The servo carries the distributor's name on top, beside the output arm. The case offers a flat recess for it, 10.8 × 16.2 mm with 1.0 mm corner radii and 0.15 mm deep, in glass-filled nylon. Nothing else touches the label, but fingers, grease and dust do, and the case gets warm from the motor inside. It must go on by hand in one movement, with no tool, and its edge must not catch and lift when someone wipes the case. There is no load on it. We need 200,000 a year, and it should cost next to nothing.

Self-adhesive polyester film stands grease and warmth better than paper and needs no separate glue. It comes on a roll, so a steel-rule die cuts the outline at this volume with hardly any tooling cost.

The outline is 10 × 15.4 mm, 0.4 mm clear of the recess on every side. With only 0.1 mm, the edge would ride up the rim, where a cloth catches it: a steel-rule die holds the size only to about ±0.25 mm, so a label meant to be 10.6 mm wide can come out at 10.85 mm for a recess of 10.8 mm, and a hand without a tool does not set film down to 0.1 mm. At 10 × 15.4 mm the largest label still has over 0.25 mm on every side. The 0.9 mm corners leave no sharp point to peel.

The film is 0.1 mm thick. In a recess of 0.15 mm it lies 0.05 mm below the surface, so a wiping cloth passes over the edge.

CAD program (build123d, mm):

```python
"""Label."""

from build123d import *

LABEL_L = 10  # 0.4 clear of the recess on every side, for the die and the hand
LABEL_W = 15.4
LABEL_R = 0.9
LABEL_T = 0.1

with BuildPart() as label:
    with BuildSketch():
        RectangleRounded(LABEL_L, LABEL_W, LABEL_R)
    extrude(amount=LABEL_T)

result = label.part
```
